Four screws clamp a motor's rear bracket and frame to its front bracket. Distances run rearward from the joint between front bracket and frame.

- Front bracket: aluminium, M3 thread, 11 mm deep
- Frame and rear bracket: aluminium, 79 mm together, with 3.4 mm holes
- Under the head: a plain and a spring washer, 1.3 mm together; the spring washer is 6.2 mm across
- Room for the head: 4.2 mm high, 3.5 mm to each side of the screw's middle
- The joints pass on 7.2 N m by friction, at about 40 mm radius; bearing loads try to part them with up to 170 N a screw
- The housing warms by 60 K in service
- Driven from behind; indoor air with oil mist
- 200,000 a year

Clamp force comes first. At 1.5 kN each, four screws hold 4 × 1,500 × 0.15 × 0.04 = 36 N m by friction, and 170 N cannot open the joint.

Aluminium grows more than steel. Over 80 mm and 60 K the difference is about 0.055 mm, which adds some 800 N. The total of 2.3 kN stays below the 2.9 kN proof load of an M3 screw in class 8.8. So the steel is 23MnB4, hardened to that class and zinc plated.

The screw is 90 mm long under its head: 80.3 mm to the joint, then 9.7 mm of thread in the aluminium, over three diameters and short of the hole's end. It is headed from wire and the thread is rolled. The 2.7 mm shank is the size from which an M3 thread rolls up.

The pan head, 5.6 mm across and 2.4 mm high, fits its room and takes a cross driver.

The model, in build123d:

```python
"""Tie screw. z runs rearward from 0 under the head, which lies 80.3 mm behind the joint between front bracket and frame."""

from build123d import *

TIE_L = 90
TIE_THREAD = 16
TIE_SHANK = 2.7
PAN_D, PAN_H, CROSS_L, CROSS_W, CROSS_DEEP = 5.6, 2.4, 2.8, 0.7, 1.4  # M3 pan head to ISO 7045
LOW = (Align.CENTER, Align.CENTER, Align.MIN)
HIGH = (Align.CENTER, Align.CENTER, Align.MAX)

with BuildPart() as screw:
    Cylinder(PAN_D / 2, PAN_H, align=LOW)
    fillet(screw.edges().sort_by(Axis.Z)[-1], PAN_H / 2)
    Cylinder(TIE_SHANK / 2, TIE_L, align=HIGH)
    with Locations((0, 0, -TIE_L)):
        Cylinder(3 / 2, TIE_THREAD, align=LOW)
    with BuildSketch(Plane.XY.offset(PAN_H)):
        Rectangle(CROSS_L, CROSS_W)
        Rectangle(CROSS_W, CROSS_L)
    extrude(amount=-CROSS_DEEP, mode=Mode.SUBTRACT)

result = screw.part
```
